Three openings in a palletizer's frame need a cover that keeps hands out and lets the warm air of a 4 kW drive through. Each opening is 740 mm wide between two posts and 550 mm high between two rails, in a welded frame that may be a few millimetres out. The posts have M5 threads in their facing sides, 22 mm behind the front face and 60 mm from the top and bottom of the opening. In normal running, moving parts stay at least 180 mm behind the cover. At the upper opening, a wrong move that drives the turned bag holder onto its end stop can bring it to about 55 mm. It must come off for service with a hand tool, and 120 are needed a year for dusty halls. With the machine locked off, its screws can be reached from inside the frame, which is open at the end.

I make the cover from 1.5 mm DC01 sheet, cut by laser and folded once at each side, so it needs no tooling. The two 35 mm flanges stiffen the sheet and lie along the posts, where four 5.5 mm holes meet the threads. The screw heads lie behind the sheet, and a hex key turns them from inside the frame.

The panel is 734 mm wide, 3 mm less than the opening on each side. Packing fills that gap at the screws and takes up what the welded frame is out. Above and below, 2 mm stay free.

Air passes through 40 slots of 102 x 8 mm, about 32,000 mm2 in all. In normal running moving parts stay at least 180 mm away, but at the upper opening a wrong move can bring the bag holder to about 55 mm. That sets the slots' width: ISO 13857 asks for 100 mm behind a 12 mm slot, which would be 45 mm short there, and for only 20 mm behind an 8 mm slot. The slots stand in two banks of five rows and four columns. Webs of 20 mm between rows, and plain strips 84 mm wide in the middle and at both sides, keep the sheet stiff.

The model, in build123d:

```python
"""Vent panel, from the middle of its front face; z points up, and the flanges point back to +y."""

from collections import namedtuple
from build123d import *

LEFT = (-1, 0, 0)
RIGHT = (1, 0, 0)
BACK = (0, 1, 0)
Fix = namedtuple("Fix", "d way points")  # a row of screws: thread, the way they go in, and where they enter the tapped piece
CLEAR = {4: 4.5, 5: 5.5, 6: 6.6, 8: 9, 10: 11, 12: 13.5, 14: 15.5, 16: 17.5}  # ISO 273, medium
PACKING = (5.3, 15, 3)
WIDTH, HEIGHT = 3430, 2500
DEPTH = 2100  # front to back
POST = 140
BEAM = 100
FRAME_SCREW = 5  # the largest thread that a post's or a beam's wall holds
FACE = DEPTH / 2
BAY_R = 2410
SERVICE_L, SERVICE_R = BAY_R + POST, WIDTH - POST
SERVICE_X, SERVICE_W = (SERVICE_L + SERVICE_R) / 2, SERVICE_R - SERVICE_L
BAY_RAIL_Z = (50, 700, 1800)
GUARD_SCREW_Y = FACE - 22
PANEL_T, PANEL_FLANGE, PANEL_GAP, PANEL_SCREW = 1.5, 35, 2, 60
FIT_GAP = PACKING[2]  # on each side of the panel; packing fills it at the screws
FIT_HALF = SERVICE_W / 2 - FIT_GAP
PANEL_Z = [(a + BEAM / 2, b - BEAM / 2) for a, b in zip(BAY_RAIL_Z, (*BAY_RAIL_Z[1:], HEIGHT - BEAM / 2))]
NOTCH = (72, 182)
SLOT, SLOT_STEP, SLOT_COLUMNS = (102, 8), 28, (-232, -93, 93, 232)  # a slot of 8 needs 20 behind it, by ISO 13857; the bag holder can come to 55
LOWER_SLOTS = 140


def facing(at, way, across=None):
    """A place whose z axis points that way."""
    return Plane(at, x_dir=across, z_dir=way).location


PANELS = [(-1, 0), (-1, 2), (1, 0), (1, 1), (1, 2)]  # side and storey
PANEL_FIX = {(s, k): [Fix(FRAME_SCREW, way, [(x, s * GUARD_SCREW_Y, z) for z in (PANEL_Z[k][0] + PANEL_SCREW, PANEL_Z[k][1] - PANEL_SCREW - NOTCH[1] * ((s, k, way) == (-1, 2, LEFT)))])
                      for x, way in ((SERVICE_L, LEFT), (SERVICE_R, RIGHT))] for s, k in PANELS}


def block(x, y, z, mode=Mode.ADD):
    """A box between three pairs of coordinates."""
    with Locations((sum(x) / 2, sum(y) / 2, sum(z) / 2)):
        Box(abs(x[1] - x[0]), abs(y[1] - y[0]), abs(z[1] - z[0]), mode=mode)


def pegs(points, way, d, length, origin=(0, 0, 0), mode=Mode.ADD):
    """Cylinders that start at the points and run that way."""
    with Locations(*[facing(Vector(p) - Vector(origin), way) for p in points]):
        Cylinder(d / 2, length, align=(Align.CENTER, Align.CENTER, Align.MIN), mode=mode)


def holes(points, way, d, depth, origin=(0, 0, 0)):
    pegs(points, way, d, depth, origin, Mode.SUBTRACT)


def cleared(fix, depth, origin):
    holes(fix.points, -Vector(fix.way), CLEAR[fix.d], depth, origin)


def folded(plane, points, t, r=None):
    """The section of a folded sheet: the points run along one face, the metal lies to their left, and r is the inside radius."""
    r, line = r or t, [Vector(p) for p in points]
    lefts = [(b - a).normalized().rotate(Axis.Z, 90) for a, b in zip(line, line[1:])]
    other = [p + (a + b) * (t / (1 + a.dot(b))) for p, a, b in zip(line, [lefts[0], *lefts], [*lefts, lefts[-1]])]
    with BuildSketch(plane) as section:
        Polygon(*[(p.X, p.Y) for p in line + other[::-1]], align=None)
        for p, q, a, b in zip(line[1:], other[1:], lefts, lefts[1:]):
            for corner, radius in zip((p, q), (r + t, r) if a.cross(b).Z > 0 else (r, r + t)):
                fillet(section.vertices().sort_by_distance(corner)[0], radius)
    return section.sketch


storey = 0
banks = (-LOWER_SLOTS, LOWER_SLOTS)
shift = 0
notch = False

origin, half = (SERVICE_X, -FACE, sum(PANEL_Z[storey]) / 2), (PANEL_Z[storey][1] - PANEL_Z[storey][0]) / 2 - PANEL_GAP
with BuildPart() as part:
    extrude(folded(Plane.XY, [(-FIT_HALF, PANEL_FLANGE), (-FIT_HALF, 0), (FIT_HALF, 0), (FIT_HALF, PANEL_FLANGE)], PANEL_T), amount=half, both=True)
    if banks:
        with BuildSketch(Plane.XZ):
            with Locations(*[(x + shift, z) for x in SLOT_COLUMNS for z in banks]):
                with GridLocations(1, SLOT_STEP, 1, 5):
                    SlotOverall(*SLOT)
        extrude(amount=PANEL_T, dir=BACK, mode=Mode.SUBTRACT)
    if notch:
        block((-SERVICE_W / 2, NOTCH[0] - SERVICE_W / 2), (0, PANEL_FLANGE), (half - NOTCH[1], half), Mode.SUBTRACT)
    for fix in PANEL_FIX[(1, 1) if storey == 1 else (-1, storey)]:
        cleared(fix._replace(points=[(x, -abs(y), z) for x, y, z in fix.points]), FIT_GAP + PANEL_T, origin)

result = part.part
```
